The torch lifter of a plate cutter needs a frame that joins its guides, its drive and the beam. From the middle of its back face, which lies on a mounting lug, an M8 pivot screw enters 3 mm right and 13 below, and an M5 lock screw 18 right and 29 below; two guides, each 57.9 x 33 x 10 mm, sit in front with their middles 59 mm above and below, and between them a bar with its rack and stop pin sweeps from 19.5 mm left to 27.5 right. The pinion, 17.6 mm over its teeth, lies across, 13 mm in front of the back and 4 mm up, driven from the right and ending on the left in a 10 x 6 mm bush. Three M4 screws hold the motor's flange to the right side; two limit switches, wired from the motor, sit inside the right wall with their middles 45.2 mm above and below, on two M2 screws each; a 3 mm cover, screwed to the guides, closes the front. The rack force reaches 125 N, sparks are about, and 300 are made a year.

Guides and pinion must stay true to each other, so one block carries them: 6061-T6, milled to 68 x 46 x 128 mm.

A channel 58 mm wide and 33 deep, open at the front, receives both guides at its ends and clears the bar's rack and pin. It leaves side walls of 5 mm and a 13 mm back, thick enough for the M8 and M5 threads.

The pinion's axis falls exactly on the channel's floor. Its 19 mm tunnel and the bush's seat are drilled in line before the channel is opened, because a drill would wander in a half-open hole. Behind the tunnel 3.5 mm of back remains.

The guides are screwed on through the back. Threads for their adjusting screws are in the back and the right wall, so play is taken up from outside. The right side also has threads for the motor's flange and holes for the limit switches and their wires.

The part in CadQuery (millimetres):

```python
"""Lifter body."""

import cadquery as cq

DECK = 110  # height of the rail's deck
BEAM_Y, BEAM_Z = 255, DECK + 103
BEAM_W = 40
LUG_T = 8
LIFTER_X, LIFTER_W, LIFTER_D, LIFTER_H = 708, 68, 46, 128
LIFTER_Y = BEAM_Y - BEAM_W / 2 - LUG_T  # its back
LIFTER_Z = BEAM_Z + 13  # its middle
LIFTER_FRONT = LIFTER_Y - LIFTER_D
LIFTER_BOLTS = [(711, 0, 8), (726, -16, 5)]  # x, z from the beam and thread of the pivot screw and of the screw that locks it upright
CHANNEL_W, CHANNEL_D = 58, 33
GUIDE_T = 10
PAD_X = 8
COVER_SCREWS = (49, LIFTER_H - GUIDE_T)
LIFT = 50  # up and down
TORCH_X = 711
BAR_D = 20
BAR_Y = LIFTER_FRONT + 4 + BAR_D / 2
DOG_D = 8
DOG_Y = BAR_Y - 3
LIFT_MODULE = 0.8
LIFT_TEETH = 20
LIFT_R = LIFT_MODULE * LIFT_TEETH / 2
LIFT_AXIS = (BAR_Y + BAR_D / 2 + 1 + LIFT_R, LIFTER_Z + 4)  # y and z of the pinion
TUNNEL_D = 19
BEARING_D = 10
BEARING_L = 6
FLANGE_SCREWS = [(-24, 25), (-24, -8), (7, -21)]
SWITCH_Y = DOG_Y + DOG_D / 2 + 11.75  # holes of the limit switches
SWITCH_Z = LIFT - 4.8
SWITCH_HOLES = 6.5
LEAD_HOLE = (LIFTER_FRONT + 29, LIFTER_Z - 30)
PITCH = {4: 0.7}
CLEAR = {2: 2.4, 4: 4.5}
POINT = 0.3  # height of a 118 degree drill point, in diameters


def tapped(size, length):
    """A metric thread of that length, in a core hole that goes on past the tap's tip."""
    core = size - PITCH[size]
    depth = length + 3 * PITCH[size]
    return (
        cq.Workplane("XZ")
        .polyline([
            (0, 1),
            (size / 2, 1),
            (size / 2, -length),
            (core / 2, -length),
            (core / 2, -depth),
            (0, -depth - POINT * core),
        ])
        .close()
        .revolve(360, (0, 0), (0, 1))
        .val()
    )


LIFT_Y, LIFT_Z = LIFT_AXIS[0] - LIFTER_Y, LIFT_AXIS[1] - LIFTER_Z
LIFTER_WALL, LIFTER_BACK = (LIFTER_W - CHANNEL_W) / 2, LIFTER_D - CHANNEL_D
SWITCH_SCREWS = [(SWITCH_Y - LIFTER_Y, end * SWITCH_Z + s * SWITCH_HOLES / 2) for end in (1, -1) for s in (-1, 1)]

front = cq.Workplane("XZ", origin=(0, -LIFTER_D, 0))
side = cq.Workplane("YZ", origin=(LIFTER_W / 2, 0, 0))

body = (
    cq.Workplane("XZ")
    .rect(LIFTER_W, LIFTER_H)
    .extrude(LIFTER_D)
    .edges("|Y")
    .fillet(2)
)
channel = cq.Workplane("XZ", origin=(0, -LIFTER_BACK, 0)).rect(CHANNEL_W, LIFTER_H).extrude(CHANNEL_D)
body = body.cut(channel)

# holes in the back
for x, z, d in LIFTER_BOLTS:
    body = body.copyWorkplane(front).pushPoints([(x - LIFTER_X, BEAM_Z + z - LIFTER_Z)]).hole(d)
body = (
    body.copyWorkplane(front)
    .rarray(*COVER_SCREWS, 2, 2)
    .hole(CLEAR[4])  # for the guides' own screws
    .center(TORCH_X - LIFTER_X, 0)
    .rarray(2 * PAD_X, COVER_SCREWS[1], 2, 2)
    .hole(4)  # gib screws
)

# holes in the side
flange_screw = tapped(4, 8)
body = (
    body.copyWorkplane(side)
    .pushPoints([(LIFT_Y, LIFT_Z)])
    .cboreHole(BEARING_D, TUNNEL_D, LIFTER_W - BEARING_L)  # tunnel and bush seat
    .pushPoints([(LIFT_Y + y, LIFT_Z + z) for y, z in FLANGE_SCREWS])
    .cutEach(lambda loc: flange_screw.moved(loc), True)
    .pushPoints([(CHANNEL_D / 2 - LIFTER_D, s * COVER_SCREWS[1] / 2) for s in (-1, 1)])
    .hole(4, LIFTER_WALL + 0.5)  # gib screws
    .pushPoints(SWITCH_SCREWS)
    .hole(CLEAR[2], LIFTER_WALL + 0.5)
    .pushPoints([(LEAD_HOLE[0] - LIFTER_Y, LEAD_HOLE[1] - LIFTER_Z)])
    .hole(7, LIFTER_WALL + 0.5)
)

result = body
```
